- Holds the weight plates on the swinging leg lever of a bench, and carries the stop that ends the lever's return.
- Datum: the centre-line of the lever's leg, a 50.8 mm round tube. The post passes square through it and is welded at both walls, in 25.8 mm holes.
- Behind the leg, the post's end lies 67 mm from the datum and takes a push-on rubber stop.
- In front it takes standard plates, made for 25.4 mm posts, or a plastic adapter sleeve, 268 mm long with a 26 mm bore.
- Plates and sleeve seat against a steel collar, 45 mm across and 3 mm thick, that is welded round the post.
- Plates must lean toward the lever when it hangs at rest.
- Load: 445 N at the middle of the sleeve, at any angle of swing.
- One per lever, 20,000 a year.

One tube does both jobs: its tail carries the stop and its front the plates. It is 25.4 x 2 mm mild steel, since the plates fix the outside.

The front rises 15 degrees, which keeps the plates against the lever. The bend's corner lies 46 mm ahead of the datum on a 60 mm radius. It starts about 13 mm clear of the leg, so only straight tube passes through the two holes. Beyond the corner the post runs 300 mm: 38 mm of neck, up to the collar's front face, then 262 mm inside the sleeve, just short of its end.

The weakest section is at the leg's front wall. With the load 192 mm away, 445 N gives 85 Nm / 798 mm³ = 107 MPa, under half of yield.

It is draw-bent once, welded in and powder coated.

The part in FreeCAD (millimetres):

```python
"""Lever post. Its front points to -x, and the leg's centre-line crosses it at x = -24."""

import FreeCAD as App
import Part
from FreeCAD import Vector
from math import cos, radians, sin, tan

SOCKET = (50.8, 50.8, 1.5)
POST = (25.4, 2)  # takes standard 1 in weight plates
WASHER = {8: (8.4, 16, 1.6), 10: (10.5, 20, 2), 12: (13, 24, 2.5)}  # ISO 7089: bore, outside, thickness
POST_L = 262
SOCKET_X = -826.5
LEVER_X = -900
LEVER_HANG = 3
LEG_POST = 343
POST_BEND_X, POST_RISE, POST_R, POST_NECK = -70, 15, 60, 38
BUMPER_D = 32
BUMPER_T = 20
BUMPER_EDGE = 4
BUMPER_RIM = (SOCKET_X - SOCKET[0] / 2 - BUMPER_EDGE - LEVER_X + (LEG_POST - BUMPER_D / 2 + BUMPER_EDGE) * sin(radians(LEVER_HANG))) / cos(radians(LEVER_HANG))
POST_TAIL = BUMPER_RIM + BUMPER_EDGE - BUMPER_T - WASHER[12][2]

# length the bend takes from each straight
bend = POST_R * tan(radians(POST_RISE / 2))

rise = radians(POST_RISE)
tail = Vector(POST_TAIL, 0, 0)
bend_start = Vector(POST_BEND_X + bend, 0, 0)
bend_mid = bend_start + Vector(-POST_R * sin(rise / 2), POST_R * (1 - cos(rise / 2)), 0)
bend_end = Vector(POST_BEND_X - bend * cos(rise), bend * sin(rise), 0)
front = bend_end + Vector(-cos(rise), sin(rise), 0) * (POST_NECK + POST_L - bend)

path = Part.Wire([
    Part.LineSegment(tail, bend_start).toShape(),
    Part.Arc(bend_start, bend_mid, bend_end).toShape(),
    Part.LineSegment(bend_end, front).toShape(),
])


def sweep(radius):
    profile = Part.Wire(Part.makeCircle(radius, tail, Vector(-1, 0, 0)))
    return path.makePipeShell([profile], True, False)


result = sweep(POST[0] / 2).cut(sweep(POST[0] / 2 - POST[1]))
Part.show(result)
```
